- Rear cover of a robot's chest, taken off for service from outside.
- Datum: spine axis and floor.
- Brackets: M4 threads at x ±100, z 738 and 1,013, rear faces 100 mm behind the axis.
- Skin (half width, rearward depth): 175, 130 at z 695; 186, 137 at 840; 180, 135 at 990; 168, 127 at 1,085.
- The front cover ends 1 mm ahead of the axis. It has two ribs a side, at z 715 and 1,095, that reach 8 mm behind the axis inside this cover. Side panels hide the seam and wrap round behind it, so they come off first. Both covers must lie flush.
- A waist cover ends below at z 692.8; a collar covers the top from z 1,143.
- Sides stay open 90 x 290 mm round z 910.
- Emergency stop button at z 985 on the centreline: 22 mm panel mount, head 40 mm across and 27 mm high. It must be easy to hit, but not by brushing past.
- A computer inside, with its own fan but no duct, gives off 15 W round z 910.
- 1,000 a year.

Service from outside means visible screws, so I sink them. Four wells, 10.4 mm wide, run in to the brackets, and M4 screws clamp a 2.5 mm floor there. The cover is moulded in ABS with a 3 mm wall, and the wells come out of the same tool.

The stop button sits in a dish 58 mm wide at its floor, which leaves 9 mm for fingers round the head. The floor lies 11 mm under the skin, so the button stands out by 16 mm. A palm finds it. It must be pushed straight in, which a passing sleeve hardly does.

Fourteen slots of 60 x 4 mm give 33 cm² of vent. To carry off 15 W with a 10 K rise takes 1.2 litres a second. With half the slots drawing in and half blowing out that is 0.7 m/s. The computer's fan has no duct to the slots, though, and mostly stirs the air inside. The cover's skin, 0.2 m² at about 4 W/m²K, sheds 8 W at the same 10 K, which leaves the slots about half the heat. Whether they carry that off is not proven: measure the air inside, with the cover on, before the tool is cut.

Two ribs on each side reach across the seam inside the front cover and keep its skin from sinking in. The front cover's ribs do the same for this one, and together they hold the skins level.

The model, in build123d:

```python
"""Chest back."""

import functools
import math
from bisect import bisect
from itertools import accumulate
from build123d import *

SIDES = (-1, 1)
UP, DOWN, FORE, AFT, LEFT, RIGHT = (Vector(v) for v in [(0, 0, 1), (0, 0, -1), (0, -1, 0), (0, 1, 0), (-1, 0, 0), (1, 0, 0)])
CHEST_ROWS = ((565, 157, 119, 119, 2.6), (630, 166, 125, 125, 2.6), (695, 175, 130, 130, 2.7), (765, 183, 134, 134, 2.9), (840, 186, 137, 137, 3), (920, 184, 137, 137, 3), (990, 180, 132, 135, 2.9),
              (1045, 175, 123, 131, 2.7), (1085, 168, 111, 127, 2.4), (1110, 158, 99, 124, 2.2), (1127, 143, 82, 122, 2.1), (1143, 121, 62, 120, 2.1), (1153, 105, 49, 118, 2.1))
TORSO_LEAN = 0.02  # draft of the torso halves at their seam
WALL = 3
SEAM = 0.4
RIB, FLOOR_T = 2, 2.5  # walls of wells and small mouldings; their floors
WELL_D = 10.4
CLEAR = {2.5: 2.9, 2.9: 3.4, 3: 3.4, 3.5: 3.9, 4: 4.5, 5: 5.5, 6: 6.6, 8: 9}
TRIM_Z = 693
SHOULDER_Z = 1143
CHEST_GAP = 2  # side panels and shoulder stripes cover the seam between the chest's halves
CHEST_RIBS = {-1: [(169, 715), (157, 1095)], 1: [(173, 745), (162, 1075)]}  # of the front and the back: inner edge and height
STOP_Z, STOP_Y = 985, 124  # stop button
CHEST_Z, CHEST_X, CHEST_REACH = (745, 1020), 100, 100
BRACKET_STEP = 7
CROSS_Z = (848, 972)
CROSS_MID = sum(CROSS_Z) / 2
FAR = 300


def block(x0, x1, y0, y1, z0, z1):
    return Solid.make_box(x1 - x0, y1 - y0, z1 - z0, Plane((x0, y0, z0)))


def rod(d, start, way, length, draft=0):
    """A cylinder from start along way; with draft it widens by so many degrees a side."""
    plane = Plane(start, z_dir=way)
    if not draft:
        return Solid.make_cylinder(d / 2, length, plane)
    return Solid.make_cone(d / 2, d / 2 + length * math.tan(math.radians(draft)), length, plane)


def rounded(*points):
    """The face inside corners (x, y) or (x, y, radius)."""
    ends, edges = [], []
    for before, here, after in zip(points[-1:] + points, points, points[1:] + points[:1]):
        corner = Vector(here[:2])
        if len(here) < 3:
            ends.append((corner, corner))
            continue
        back, on = (Vector(before[:2]) - corner).normalized(), (Vector(after[:2]) - corner).normalized()
        half = math.radians(back.get_angle(on)) / 2
        reach = here[2] / math.tan(half)
        ends.append((corner + back * reach, corner + on * reach))
        edges.append(Edge.make_three_point_arc(ends[-1][0], corner + (back + on).normalized() * here[2] * (1 / math.sin(half) - 1), ends[-1][1]))
    edges += [Edge.make_line(a[1], b[0]) for a, b in zip(ends, ends[1:] + ends[:1]) if (a[1] - b[0]).length > 1e-6]
    face = Face(Wire(edges))
    return face if face.normal_at().Z > 0 else -face


def oblong(width, height, radius, x=0, y=0):
    return rounded(*[(x + sx * width / 2, y + sy * height / 2, radius) for sx, sy in ((1, -1), (1, 1), (-1, 1), (-1, -1))])


def prism(face, plane=Plane.XZ, start=0, end=FAR):
    """The face laid on the plane and drawn along its normal; by default from the middle of the robot forward."""
    return Solid.extrude(plane.offset(start) * face, plane.z_dir * (end - start))


def tapered(outline, y0, y1, grow0, grow1):
    """An outline (x, z) that grows on its way from y0 to y1."""
    return Solid.make_loft([Plane.XZ.offset(-y) * outline(grow).outer_wire() for y, grow in ((y0, grow0), (y1, grow1))], ruled=True)


def across(face):
    """A side outline (y, z) drawn through the robot's width."""
    return prism(face, Plane.YZ, -FAR, FAR)


def holes(d, points, way, depth):
    return [rod(d, point, way, depth) for point in points]


def upright(points, y):
    return [Vector(x, y, z) for x, z in points]


def bow(half, depth, full, z=0.0, lean=0.0, spans=16):
    """Half of a superellipse, from +x to -x through y = depth."""
    turns = [k * math.pi / 400 for k in range(401)]
    rise = [abs(math.sin(t)) ** (2 / full) if 0 < k < 400 else 0 for k, t in enumerate(turns)]
    slant = lean * abs(depth)
    fine = [Vector((half - slant * r) * math.copysign(abs(math.cos(t)) ** (2 / full), math.cos(t)), depth * r, z) for t, r in zip(turns, rise)]
    run = [0, *accumulate((b - a).length for a, b in zip(fine, fine[1:]))]
    spots = [(bisect(run, s := run[-1] * k / spans) - 1, s) for k in range(1, spans)]
    points = [fine[0], *(fine[i] + (fine[i + 1] - fine[i]) * ((s - run[i]) / (run[i + 1] - run[i])) for i, s in spots), fine[-1]]
    ways = [Vector(-slant, way * depth, 0).normalized() * (run[-1] / spans) for way in (1, -1)]
    return Edge.make_spline(points, ways, parameters=list(range(spans + 1)), scale=False)


@functools.cache
def hull(rows, inset=0.0, lean=0.0):
    """The smooth body through the rows, or the one that lies inset under its surface."""
    sections = []
    for k, row in enumerate(rows):
        low, high = rows[max(k - 1, 0)], rows[min(k + 1, len(rows) - 1)]
        slopes = [(high[i] - low[i]) / (high[0] - low[0]) for i in (1, 2, 3)]
        shift = inset * slopes[0] / math.hypot(1, slopes[0])
        half, front, back = (size + slope * shift - inset * math.hypot(1, slope) for size, slope in zip(row[1:4], slopes))
        sections.append(Wire([bow(half, depth, row[4], row[0] + shift, lean) for depth in (-front, back)]))
    return Solid.make_loft(sections)


chest = functools.partial(hull, CHEST_ROWS, lean=TORSO_LEAN)


def well(foot, way, grow, bore=WELL_D, length=80, draft=1):
    """A sunk screw seat that stands on foot: its pocket (grow 0), or its outside (grow RIB)."""
    return rod(bore + 2 * grow, Vector(foot) + way * FLOOR_T * (1 - grow / RIB), way, length, draft)


def bracket_holes(x, heights, step):
    return [(s * x, z + step) for z in heights for s in SIDES]


CHEST_BOSSES, CHEST_WELLS = (upright(bracket_holes(CHEST_X, CHEST_Z, -s * BRACKET_STEP), s * CHEST_REACH) for s in SIDES)


def speaker_way():
    return across(oblong(90, 290, 44, y=CROSS_MID))


def chest_ribs(s):
    """They stiffen a half's edge, and reach across the seam inside the other half, which keeps the two flush."""
    own, ribs = block(-FAR, FAR, *sorted((s * CHEST_GAP / 2, s * FAR)), 0, SHOULDER_Z), []
    for x, z in CHEST_RIBS[s]:
        for side in SIDES:
            blade = tapered(lambda k: rounded(*[(side * u, z + v) for u, v in ((x - k, -0.6 - k), (220, -0.6 - k), (220, 0.6 + k), (x - k, 0.6 + k))]), -s * 8, s * 70, 0, 0.7)
            ribs += [(blade & own) & chest(WALL - 0.8), blade & chest(WALL + 0.2)]
    return ribs


def stop_well(grow):
    return well((0, STOP_Y - FLOOR_T, STOP_Z), AFT, grow, 58, 30, 10)


with BuildPart() as part:
    add(chest() & block(-FAR, FAR, CHEST_GAP / 2, FAR, TRIM_Z + SEAM / 2, SHOULDER_Z))
    add(chest(WALL), mode=Mode.SUBTRACT)
    add(speaker_way(), mode=Mode.SUBTRACT)
    add([cup & chest(WALL - 0.8) for cup in [stop_well(RIB), *[well(foot, AFT, RIB) for foot in CHEST_WELLS]]])
    add([stop_well(0), *[well(foot, AFT, 0) for foot in CHEST_WELLS]], mode=Mode.SUBTRACT)
    add(holes(CLEAR[4], CHEST_WELLS, AFT, 5) + [rod(22.3, (0, STOP_Y, STOP_Z), FORE, 5)], mode=Mode.SUBTRACT)  # 22 mm panel hole
    with BuildSketch(Plane.XZ):  # vents for the computer
        with Locations((0, 880)), GridLocations(70, 11, 2, 7):
            SlotOverall(60, 4)
    extrude(amount=-FAR, mode=Mode.SUBTRACT)
    add(chest_ribs(1))

result = part.part
```
